Four keyed shaft ends in a pipe saw need something to keep their hubs from creeping off. One part should serve them all.

- Pinion: bore 28 mm, keyway 3.3 mm deep. The hub's end face lies in a well 43 mm across and 6 mm deep, and a fixed cover stands 1.5 mm above the well's rim.
- Worm gearbox: hollow shaft, bore 25 mm, outside 40 mm.
- Two belt pulleys: bore 22 mm, flat end faces over 60 mm across.
- Every shaft ends 1 to 2 mm inside its hub and has a central M8 thread, 20 mm deep.
- Spur teeth and toothed belt push sideways only, so there is no steady axial load. The shafts turn at up to 3000 rpm.
- 240 a year.

The pinion sets the limits for all four places. Its keyway reaches 14 + 3.3 = 17.3 mm from the centre, and the well round it has a radius of 21.5 mm. A disc of 36 mm covers the keyway, so the key cannot walk out, and still drops freely into the well. It also stays within the gearbox's 40 mm shaft.

The thickness is 6 mm, the depth of the well. With a countersunk M8 screw nothing stands above the rim, and the cover keeps its 1.5 mm. The countersink is about 4.5 mm deep and leaves 1.5 mm of straight hole beneath it.

As each shaft stops short of its hub's face, the washer presses on the hub and not on the shaft.

The part is round with one central hole, so it is countersunk and parted from C45 bar on the lathe, then blackened.

The part in CadQuery (millimetres):

```python
"""End washer."""

import cadquery as cq

END_WASHER_T = 6
METRIC = {4: (0.7, 4.5, 7, 3, 7, 3.2), 5: (0.8, 5.5, 8.5, 4, 8, 4.7), 6: (1, 6.6, 10, 5, 10, 5.2), 8: (1.25, 9, 13, 6, 13, 6.8),
          10: (1.5, 11, 16, 8, 16, 8.4), 12: (1.75, 13.5, 18, 10, 18, 10.8), 16: (2, 17.5, 24, 14, 24, 14.8),
          20: (2.5, 22, 30, 17, 30, 18), 24: (3, 26, 36, 19, 36, 21.5)}
CLEAR = {d: row[1] for d, row in METRIC.items()}


def countersink(body, m):
    """Holes for ISO 10642 screws, whose heads lie flush at top."""
    return body.faces(">Z").workplane().cskHole(CLEAR[m], 2 * 1.12 * m, 90)


washer = cq.Workplane("XY").circle(36 / 2).extrude(END_WASHER_T)
washer = countersink(washer, 8)

result = washer
```
